A small air valve shuts by a brass poppet that a spring pushes up against a seat. Please design the soft face between them.

All heights are from the seat's plane, with the poppet shut:
- Seat: flat aluminium round a 5.5 mm throat, at the end of a 10 mm chamber. Air must flow past the poppet's head in that chamber.
- Poppet: head 8 mm across, its flat top 1.7 mm below the seat. A 4.94 mm stem rises from it through the seat's plane.

The spring gives 10 N when shut, and air at 8 bar adds about 24 N. The seal must already be tight at 2 bar. It lifts 2.5 mm, and air rushing through must not pull it off. Oily plant air, -10 to +60 °C. Four per unit: 12,000 a year.

Tightness at low pressure calls for a narrow contact, so the face carries a raised bead instead of meeting the seat flat.

The seal is an NBR ring, 8 mm outside and 4.94 inside, so it covers the head and leaves 1 mm all round in the chamber. Its body is 1.3 mm thick. The bead stands 0.7 mm higher, with a crest 0.45 mm wide between radii of 3.1 and 3.55 mm, just outside the 5.5 mm throat. Unloaded, the crest would reach 0.3 mm past the seat's plane, so the seat flattens it.

The crest has an area of about 9.4 mm², but the bead widens below it. Flattened by the full 0.3 mm, it bears between radii of about 2.83 and 3.74 mm, on some 19 mm². There the spring's 10 N alone makes about 0.5 MPa, still well above the 0.2 MPa of air at 2 bar.

I mould it straight onto the brass and vulcanise it there. The bond holds it against the flow without a groove or a retaining lip.

The part in FreeCAD (millimetres):

```python
"""Poppet seal. Vulcanised onto the poppet's head; the seat flattens its bead. The seat's plane is at z = 11."""

import FreeCAD as App
import Part
from FreeCAD import Vector

RUN_PLAY = 0.06
SEAT_Z = 11
GUIDE_D = 5
POPPET_SEAL_Z = SEAT_Z - 1.7

POPPET_R = (GUIDE_D - RUN_PLAY) / 2
POPPET_HEAD_R = 4

profile = Part.makePolygon([
    Vector(POPPET_R, 0, POPPET_SEAL_Z),
    Vector(POPPET_HEAD_R, 0, POPPET_SEAL_Z),
    Vector(POPPET_HEAD_R, 0, SEAT_Z - 0.4),
    Vector(3.55, 0, SEAT_Z + 0.3),
    Vector(3.1, 0, SEAT_Z + 0.3),
    Vector(POPPET_R, 0, SEAT_Z - 0.4),
    Vector(POPPET_R, 0, POPPET_SEAL_Z),
])
seal = Part.Face(profile).revolve(Vector(0, 0, 0), Vector(0, 0, 1), 360)

result = seal
Part.show(result)
```
